This is the visible lower body of a cupcake-shaped lip balm pot, and the pot stands on it. Heights are from the table. A brown PP moulding closes it from above. That moulding's flat underside lies at 18.8 mm, and its band hangs round the cup's top edge down to 16.3 mm. The band's bore is 33.0 mm across at 17.3 mm, opening slightly below that, and 32.3 mm from 17.6 mm up to the underside. A well on the same moulding hangs inside the cup, up to 27 mm across and down to 9.1 mm. The two must become one body that takes a 0.5 N m twist and a 30 N pull, with no joint in sight. 200,000 are needed a year.

The neighbour is PP, so the cup is PP too and the two can be welded ultrasonically. The lip is 32.8 mm across: 0.1 mm of play a side in the wider bore centres it, and 0.25 mm of overlap a side in the narrow part melts into a shear joint. That weld is 1.2 mm high, about 124 mm², so the twist and the pull each load it with about 0.25 MPa. The lip ends against the flat underside.

Below the band the wall steps in to 31.4 mm, and the flare between is hidden. It tapers to 29.2 mm at the foot, so the injection-moulded cup leaves a two-part mould without slides. An even 1.3 mm wall avoids sinks and clears the well. The base is recessed by 0.6 mm, and the clipped sprue may stand 0.5 mm in it without touching the table.

The part in CadQuery (millimetres):

```python
"""Cup."""

from math import radians, tan
import cadquery as cq

DRAFT = tan(radians(1))
CORNER = 0.3  # how much higher the flare's inside corners lie than its outside ones
CUP_H = 20
FOOT_R, TOP_R, FOOT_ROUND = 14.6, 15.7, 1.5
BAND_H = 3.7
BAND_Z = CUP_H - BAND_H
CUP_WALL = 1.3
RECESS_R, RECESS_H, RECESS_RAMP = 10, 0.6, 1.5
STUB_D, STUB_H = 2.2, 0.5  # the most that is left of the sprue, clear of the table
LIP_R = 16.4
LIP_FLARE = 1
POT_WALL = 1.2
DECK_Z = CUP_H - POT_WALL


def round_corners(sketch, radius, *points):
    """Round the corners of a section at the given radii and heights."""
    for point in points:
        sketch.reset().vertices(cq.selectors.NearestToPointSelector((*point, 0))).fillet(radius)
    return sketch.reset()


foot, lip = (FOOT_R, 0), (LIP_R, BAND_Z + LIP_FLARE)
recess = [(RECESS_R, RECESS_H), (RECESS_R + RECESS_RAMP, 0)]
floor = [(r, z + CUP_WALL) for r, z in reversed(recess)]
in_foot, in_top, in_lip = (FOOT_R - CUP_WALL, CUP_WALL), (TOP_R - CUP_WALL, BAND_Z + CORNER), (LIP_R - CUP_WALL, lip[1] + CORNER)

# The lip flares out inside the band and ends against the deck
section = cq.Sketch().polygon([
    (0, RECESS_H), *recess, foot, (TOP_R, BAND_Z), lip, (LIP_R, DECK_Z), (in_lip[0], DECK_Z), in_lip, in_top,
    in_foot, *floor, (0, RECESS_H + CUP_WALL), (0, RECESS_H),
])
section = round_corners(section, FOOT_ROUND, foot, *recess, *floor)
section = round_corners(section, CUP_WALL / 2, in_foot, in_top, in_lip, (TOP_R, BAND_Z))

cup = cq.Workplane("XZ").placeSketch(section).revolve(360, (0, 0, 0), (0, 1, 0))
stub = cq.Solid.makeCone(STUB_D / 2 - STUB_H * DRAFT, STUB_D / 2, STUB_H, pnt=cq.Vector(0, 0, RECESS_H - STUB_H))

result = cup.union(cq.Workplane(obj=stub))
```
